- Joins the port end of a drone's tail to its boom. Crews take the joint apart after each day's work, and it mustn't rattle in flight.
- Datum: the boom's axis, level with the tail's leading edge.
- Boom: carbon tube, 25 mm outside, level, ending 35 mm behind datum. A level 4.3 mm hole crosses it 12 mm ahead of datum, where a plug inside backs the tube. A three-pole socket for the tail servo sits in its end; the plug is 10 × 7 mm and stands out 10 mm.
- Tail panel: symmetric section, 190 mm chord, 17 thick, rising inboard at 28.5°. Its skins (0.8 mm) start 27 mm from the boom's axis. Its spar, an 8 mm tube 26 mm behind datum, ends 19 mm from that axis. A hinge spar lies between the skins from 123 mm behind datum, and the flap behind it ends 29 mm from the boom's axis.
- Load: 45 N downward at the spar.
- A propeller's disc ends 86 mm ahead of datum.
- 40 a year, outdoors.

A round sleeve has to blend into an aerofoil at 28.5°, with a cable way inside. Sintered PA12 makes that in one piece without tooling.

The sleeve reaches from 40 mm ahead of datum to the boom's end at 35 behind, so the 45 N at the spar falls inside its length. Its bore is 25.3 mm, easy to slide on, and narrows to 25.1 at the mouth. There a 1.5 mm slit and a collar with an M4 screw take up the play. A second M4, right through sleeve and boom, locks the joint, so nothing relies on friction.

A lip with a 20 mm hole stops the boom and lets the plug through. Behind it the sleeve is hollow, then tapers away, and a 44 × 10 mm slot leads the cable into the panel. A spigot 10 mm long enters the skins, and the spar is bonded in an 8.2 mm bore.

The part in build123d (millimetres):

```python
"""Left tail root.

The origin is the tail's apex, at the leading edge: x runs outboard along the panel, y aft, z square to the panel.
The brief's datum lies at x = 597.4, and true up leans 28.5 degrees from z toward -x.
"""

import functools
import math
from build123d import *

SIDES = (1, -1)  # port, starboard
BOND, SLIP = 0.1, 0.3  # glue line, and play of a sintered hole
WEDGE = 68
EDGE_THICK = 1.8
SKIN = 0.8
SPIGOT = 12
FLAP_CHORD = 55
HINGE_GAP = 1.8
HINGE_SPAR = 10
SERVO_MID = -9
TAIL_SLOPE = 28.5
TAIL_CHORD = 190
TAIL_THICK = 17
TAIL_WEDGE = 13.6
TAIL_SKIN_U = (30, 570)
TAIL_ROD = 60
TAIL_SPAR_Y, TAIL_SPAR_D = 26, 8
ROOT_D, ROOT_FRONT, ROOT_SEAT, COLLAR_Y, COLLAR_Z, COLLAR_HALF = 31, -40, 35, -31, -20, 6
TAIL_BOLT_Y = -12
TAIL_BOLT_HALF = 16
BOOM_X = 525
BOOM_D = 25
CABLE_WAY = 20
CLEAR = {2: 2.2, 3: 3.4, 4: 4.5, 5: 5.3, 6: 6.6}
WASHER_M4 = (9, 4.3, 0.8)


def cos(degrees):
    return math.cos(math.radians(degrees))


def tan(degrees):
    return math.tan(math.radians(degrees))


TAIL_LENGTH = BOOM_X / cos(TAIL_SLOPE)
TAIL_HINGE_Y = TAIL_CHORD - FLAP_CHORD
FLAP_SLOPE = math.degrees(math.atan2(TAIL_WEDGE - EDGE_THICK, 2 * WEDGE))
CUT = Mode.SUBTRACT


def span(x, y, z):
    """A block between two values on each axis."""
    return Solid.make_box(*(abs(b - a) for a, b in (x, y, z)), Plane((min(x), min(y), min(z))))


def rod(start, end, d):
    start, end = Vector(start), Vector(end)
    return Solid.make_cylinder(d / 2, (end - start).length, Plane(start, z_dir=end - start))


def tail_lines():
    """A symmetric section, parallel from 36 to 94 mm behind its nose."""
    half, start = TAIL_THICK / 2, TAIL_CHORD - WEDGE
    upper = [(0, 0), (0, 0.6 * half), (14, half), (36, half), (56, half), (76, half), (94, half), (103, half),
             (start - 9, TAIL_WEDGE / 2 + 9 * tan(FLAP_SLOPE)), (start, TAIL_WEDGE / 2), (TAIL_CHORD, EDGE_THICK / 2)]
    return upper, [(y, -z) for y, z in upper]


def inward(line, depth):
    """The control points moved square to the surface, toward the inside of the section."""
    way = math.copysign(1, line[1][1] - line[0][1])
    normals = [Vector(b[1] - a[1], a[0] - b[0]).normalized() * way for a, b in zip(line, line[1:])]
    moves = [(p + q) / (1 + p.dot(q)) for p, q in zip([normals[0], *normals], [*normals, normals[-1]])]
    return [(y + depth * m.X, z + depth * m.Y) for (y, z), m in zip(line, moves)]


def surface(line, plane, inset=0, end=None):
    """The edges of one surface on a plane; end shortens or lengthens its straight."""
    line = inward(line, inset)
    (y0, z0), (y1, z1) = line[-2:]
    line[-1] = (y1, z1) if end is None else (end, z0 + (z1 - z0) * (end - y0) / (y1 - y0))
    points = [plane.from_local_coords(p) for p in line]
    curves = [Edge.make_line(points[k], points[k + 3]) if abs(line[k][1] - line[k + 3][1]) < 1e-6 else Edge.make_bezier(*points[k:k + 4]) for k in range(0, len(line) - 2, 3)]
    return [*curves, Edge.make_line(*points[-2:])]


def foil(lines, plane, inset=0, end=None):
    upper, lower = (surface(line, plane, inset, end) for line in lines)
    return Face(Wire([*upper, Edge.make_line(upper[-1] @ 1, lower[-1] @ 1), *lower]))


def station(x, nose=0):
    """The plane of a section at x along the span."""
    return Plane((x, nose, 0), x_dir=(0, 1, 0), z_dir=(1, 0, 0))


TAIL_LINES = tail_lines()
RIB_INSET = SKIN + BOND
SPAR_FRONT = -HINGE_GAP - HINGE_SPAR
TAIL_BAY_Y = TAIL_HINGE_Y - TAIL_ROD + SERVO_MID
TAIL_RIB_END = TAIL_HINGE_Y + SPAR_FRONT


def tail_stub(outer, seam):
    """A full section from outer to the skins' seam, with a spigot that enters the skins and takes the spar."""
    way = math.copysign(1, seam - outer)
    with BuildPart() as stub:
        extrude(foil(TAIL_LINES, station(outer)), abs(seam - outer), dir=(way, 0, 0))
        extrude(foil(TAIL_LINES, station(seam), RIB_INSET, TAIL_RIB_END), SPIGOT - 2, dir=(way, 0, 0))
        add(rod((seam - way * 8, TAIL_SPAR_Y, 0), (seam + way * SPIGOT, TAIL_SPAR_Y, 0), TAIL_SPAR_D + 2 * BOND), mode=CUT)
    return stub.part


@functools.cache
def make_left_tail_root():
    """Sleeve on the tail boom: a bolt through both locks it, and a slit collar takes up the play; behind the boom lies the servo's connector"""
    level, r = Pos(TAIL_LENGTH, 0, 0) * Rot(0, -TAIL_SLOPE, 0), ROOT_D / 2
    with BuildPart() as root:
        with BuildSketch(Plane(level)):
            with BuildLine():
                Polyline((0, TAIL_CHORD + 8), (0, ROOT_FRONT), (r - 1.5, ROOT_FRONT), (r, ROOT_FRONT + 3), (r, 85))
                TangentArc((r, 85), (2, TAIL_CHORD + 8), tangent=(0, 1))
                Line((2, TAIL_CHORD + 8), (0, TAIL_CHORD + 8))
            make_face()
        revolve(axis=Axis((TAIL_LENGTH, 0, 0), (0, 1, 0)))
        add(tail_stub(TAIL_LENGTH, TAIL_SKIN_U[1]))
        add(level * span((-COLLAR_HALF, COLLAR_HALF), (COLLAR_Y - 6, COLLAR_Y + 6), (COLLAR_Z - 5.5, -10)))
        bolt = [(s * TAIL_BOLT_HALF, TAIL_BOLT_Y, 0) for s in SIDES]
        add(level * rod(*bolt, WASHER_M4[0] + 2))
        add(level * rod(*bolt, WASHER_M4[1]), mode=CUT)
        with BuildSketch(Plane(level)):
            grip, bore, seat, room = (BOOM_D + BOND) / 2, (BOOM_D + SLIP) / 2, CABLE_WAY / 2, r - 2.5
            Polygon((0, ROOT_FRONT), (grip + 0.6, ROOT_FRONT), (grip, ROOT_FRONT + 1), (grip, COLLAR_Y + 10), (bore, COLLAR_Y + 12), (bore, ROOT_SEAT), (seat, ROOT_SEAT), (seat, ROOT_SEAT + 8),
                    (room, ROOT_SEAT + 12), (room, 100), (5, 165), (0, 165), align=None)
        revolve(axis=Axis((TAIL_LENGTH, 0, 0), (0, 1, 0)), mode=CUT)
        add(level * span((-0.75, 0.75), (ROOT_FRONT, -5), (-30, 0)), mode=CUT)
        add(level * rod((-COLLAR_HALF, COLLAR_Y, COLLAR_Z), (COLLAR_HALF, COLLAR_Y, COLLAR_Z), CLEAR[4]), mode=CUT)
        with BuildSketch(Plane.YZ.offset(TAIL_LENGTH)), Locations((TAIL_BAY_Y + 8, 0)):
            SlotOverall(44, 10)
        extrude(amount=TAIL_SKIN_U[1] - SPIGOT - TAIL_LENGTH, mode=CUT)
    return root.part


result = make_left_tail_root()
```
